Front and both sides of a benchtop vacuum oven's cabinet; 800 a year, used indoors. From front left: x right, y back, z up from the bench, mm.
- Cabinet 706×449; base at z 32, roof at z 551.
- Chamber mouth centred x 428, z 292. Its gasket, 442×379, R31.5, needs backing round it. From that centre, Ø8 pins at (0, ±201), (±232.5, 0) carry half of 62 kg (estimated); Ø5.5 screw shoulders at (±150, ±201), (±232.5, ±120). The mouth grows 0.8 each way.
- Front, x/z: gauge Ø72 70/487, boss 26 wide to z 445; controller 92 square 70/374; valves Ø24 70/247, 70/167; thermostat Ø6 50/99, M4 ±14; switch 28.8×22.8 103.5/98.
- Door: hinges M6 x 662, 690, z 62, 522; keeper M5 163/368, 163/382; base's stay anchor 20 wide, x 574, to z 45.2.
- Left: service panel 388×466, y 225, z 292.
- Right: Ø12 conduit, y 62, z 220.
- Rear covers: M4 x 12, 694, z 182, 402.

One skin has to place a hot, growing chamber mouth, the door and all the controls. I use 1.2 mm DC01, laser cut, folded, and powder coated after welding. Front and sides are a single sheet, so both front corners are bends with no seam to grind. Returns 20 mm wide at the rear give the covers' nuts a face.

The mouth opening, 443 × 380 mm, stands 0.5 mm off the gasket and so backs it. Four slots, 8.3 mm wide, point at the mouth's centre. The pins can slide 2 mm each way where 0.8 is needed, and the mouth stays centred. The two level slots carry the weight: 62 × 9.81 / 4 = 152 N on 8 × 1.2 mm is 16 MPa. Holes of 9.5 mm give the screw shoulders the same 2 mm of float.

The hatch leaves 1 mm round the service panel. A notch in the lower edge lets the stay anchor through, so the door's pull goes into the base and not just into this thin front.

The model, in CadQuery:

```python
"""Shell. Front and both sides in one sheet, with returns for the rear covers."""

import cadquery as cq

CLEAR = {3: 3.4, 4: 4.5, 5: 5.5, 6: 6.6}
CLINCH = {3: (4.2, 6.3, 1.5), 4: (5.4, 7.9, 2), 5: (6.4, 8.7, 2), 6: (8.7, 11, 4)}  # shank, body, height
PANEL_PLAY = 0.3
WELD_PLAY = 0.2
SHOULDERED = {4: (5.5, 8.5, 2.4, 6), 6: (8, 13, 3.1, 9)}  # DIN 923: shoulder, head, the head's height, the thread's length
WIDTH, DEPTH, HEIGHT, FOOT_H = 706, 449, 552, 32  # the door stands 5 beyond the right side
MID_Z = (FOOT_H + HEIGHT) / 2
SHELL_T, SHEET_T, PAN_T, LIP = 1.2, 1, 1.2, 20
FLOOR_Z, CEILING_Z = FOOT_H + PAN_T, HEIGHT - SHEET_T
COVER_SCREW_INSET = 12
COVER_SIDE_ROWS = (MID_Z - 110, MID_Z + 110)
HATCH_Y = 225
HATCH_W = 390
HATCH_H = 468
PANEL_BUSH_D = 12
AXIS_X = 428
CHAMBER_W = 419
CHAMBER_H = 356
WALL = 3
CORNER_R = 20
RIM_W = 6
OUT_W, OUT_H, OUT_R = CHAMBER_W + 2 * WALL, CHAMBER_H + 2 * WALL, CORNER_R + WALL
MOUTH_GAP = RIM_W + 3
FLANGE_SCREW_D = 4
FLANGE_SCREW_OUT = 20
FLANGE_PITCH = (150, 120)
FLANGE_FLOAT = 2
LOCATOR_D = 8
FLANGE_HOLE = SHOULDERED[FLANGE_SCREW_D][0] + 2 * FLANGE_FLOAT
FLANGE_X, FLANGE_Z = OUT_W / 2 + FLANGE_SCREW_OUT, OUT_H / 2 + FLANGE_SCREW_OUT
LONG_FLANGE_SCREWS, SIDE_FLANGE_SCREWS = [(s * FLANGE_PITCH[0], FLANGE_Z) for s in (-1, 1)], [(FLANGE_X, s * FLANGE_PITCH[1]) for s in (-1, 1)]
FLANGE_SCREWS = [(s * x, s * z) for bar in (LONG_FLANGE_SCREWS, SIDE_FLANGE_SCREWS) for s in (1, -1) for x, z in bar]
LOCATORS = [(0, FLANGE_Z), (0, -FLANGE_Z), (FLANGE_X, 0), (-FLANGE_X, 0)]
DOOR_H = 506
PIN_X = 694
PIN_EDGE = 8
HINGE_W = 52
HINGE_GAP = 1
HINGE_BOLT_DROP = 24
HINGE_BOLT_PITCH = 28
HINGE_RISE, HINGE_MID = DOOR_H / 2 + HINGE_GAP, PIN_EDGE - HINGE_W / 2
HINGE_BOLTS = [(PIN_X + HINGE_MID + s * HINGE_BOLT_PITCH / 2, MID_Z + up * (HINGE_RISE - HINGE_BOLT_DROP)) for up in (-1, 1) for s in (-1, 1)]
STAY_X = 574
STAY_ANCHOR = (20, 110, 12)
STAY_SEAT_Z = FLOOR_Z + STAY_ANCHOR[2]
HANDLE_X = 163
HANDLE_Z = 312
KEEPER_BOLTS = (56, 70)
KEEPER_BOLT_D, KEEPER_HOLES = 5, [(0, up) for up in KEEPER_BOLTS]
INLET_ELBOW_Y = 62
INLET_ELBOW_Z = 220
COLUMN_X = 70
GAUGE_Z = 487
GAUGE_BOSS_W = 26
GAUGE_BOSS_DROP = 42
GAUGE_CASE_D = 72
CONTROL_Z = 374
CONTROL_CUT = 92  # IEC 61554 cut-out for a 96 square instrument
DIAL_X = 50
DIAL_Z = 99
THERMOSTAT_SCREWS = [(-14, 0), (14, 0)]
SWITCH_X = 103.5
SWITCH_Z = 98
DIAL_HOLE = 10
SWITCH_CUT = (29, 23)
VALVE_Z = (247, 167)  # vacuum, vent
VALVE_NECK_D = 24


def oblong(w, h, r, x, y):
    """A rectangle with rounded corners, centred on (x, y)."""
    return cq.Sketch().push([(x, y)]).rect(w, h).reset().vertices().fillet(r)


def shifted(points, x, y):
    return [(x + u, y + v) for u, v in points]


def across(y):
    """The upright plane at y, sketched in x and z; it extrudes toward the front."""
    return cq.Workplane("XZ", origin=(0, y, 0))


# the bent sheet, open at the rear between the lips
shell = (
    cq.Workplane("XY", origin=(0, 0, FOOT_H))
    .box(WIDTH, DEPTH, CEILING_Z - FOOT_H, centered=False)
    .edges("|Z")
    .fillet(2 * SHELL_T)
    .faces("|Z")
    .shell(-SHELL_T)
    .moveTo(WIDTH / 2, DEPTH)
    .rect(WIDTH - 2 * LIP, 4 * SHELL_T)
    .cutBlind(CEILING_Z - FOOT_H)
)

# chamber mouth, with the flange's screws and locators
locator_w = LOCATOR_D + PANEL_PLAY
shell = (
    shell.copyWorkplane(across(SHELL_T))
    .placeSketch(oblong(OUT_W + 2 * MOUTH_GAP, OUT_H + 2 * MOUTH_GAP, OUT_R + MOUTH_GAP, AXIS_X, MID_Z))
    .cutBlind(SHELL_T)
    .pushPoints(shifted(FLANGE_SCREWS, AXIS_X, MID_Z))
    .circle(FLANGE_HOLE / 2)
    .cutBlind(SHELL_T)
    .pushPoints(shifted(LOCATORS[:2], AXIS_X, MID_Z))
    .slot2D(2 * FLANGE_FLOAT + locator_w, locator_w, 90)
    .cutBlind(SHELL_T)
    .pushPoints(shifted(LOCATORS[2:], AXIS_X, MID_Z))
    .slot2D(2 * FLANGE_FLOAT + locator_w, locator_w, 0)
    .cutBlind(SHELL_T)
)

# door stay, hinges and keeper
shell = (
    shell.copyWorkplane(across(SHELL_T))
    .pushPoints([(STAY_X, FOOT_H)])
    .rect(STAY_ANCHOR[0] + WELD_PLAY, 2 * (STAY_SEAT_Z - FOOT_H) + WELD_PLAY)
    .cutBlind(SHELL_T)
    .pushPoints(HINGE_BOLTS)
    .circle(CLEAR[6] / 2)
    .cutBlind(SHELL_T)
    .pushPoints(shifted(KEEPER_HOLES, HANDLE_X, HANDLE_Z))
    .circle(CLEAR[KEEPER_BOLT_D] / 2)
    .cutBlind(SHELL_T)
)

# gauge and controller
shell = (
    shell.copyWorkplane(across(SHELL_T))
    .placeSketch(
        oblong(GAUGE_BOSS_W + 0.5, GAUGE_BOSS_DROP + 0.5, 1, COLUMN_X, GAUGE_Z - GAUGE_BOSS_DROP / 2),
        oblong(CONTROL_CUT, CONTROL_CUT, 0.5, COLUMN_X, CONTROL_Z),
    )
    .cutBlind(SHELL_T)
    .pushPoints([(COLUMN_X, GAUGE_Z)])
    .circle((GAUGE_CASE_D + 0.5) / 2)
    .cutBlind(SHELL_T)
)

# valves, thermostat and switch
shell = (
    shell.copyWorkplane(across(SHELL_T))
    .pushPoints([(COLUMN_X, z) for z in VALVE_Z])
    .circle((VALVE_NECK_D + PANEL_PLAY) / 2)
    .cutBlind(SHELL_T)
    .pushPoints([(DIAL_X, DIAL_Z)])
    .circle(DIAL_HOLE / 2)
    .cutBlind(SHELL_T)
    .pushPoints(shifted(THERMOSTAT_SCREWS, DIAL_X, DIAL_Z))
    .circle(CLEAR[4] / 2)
    .cutBlind(SHELL_T)
    .pushPoints([(SWITCH_X, SWITCH_Z)])
    .rect(*SWITCH_CUT)
    .cutBlind(SHELL_T)
)

# hatch in the left side, inlet in the right
shell = (
    shell.copyWorkplane(cq.Workplane("YZ"))
    .placeSketch(oblong(HATCH_W, HATCH_H, 1, HATCH_Y, MID_Z))
    .cutBlind(SHELL_T)
    .copyWorkplane(cq.Workplane("YZ", origin=(WIDTH, 0, 0)))
    .pushPoints([(INLET_ELBOW_Y, INLET_ELBOW_Z)])
    .circle((PANEL_BUSH_D + PANEL_PLAY) / 2)
    .cutBlind(-SHELL_T)
)

# clinch nuts for the rear covers
result = (
    shell.copyWorkplane(across(DEPTH))
    .pushPoints([(x, z) for x in (COVER_SCREW_INSET, WIDTH - COVER_SCREW_INSET) for z in COVER_SIDE_ROWS])
    .circle(CLINCH[4][0] / 2)
    .cutBlind(SHELL_T)
)
```
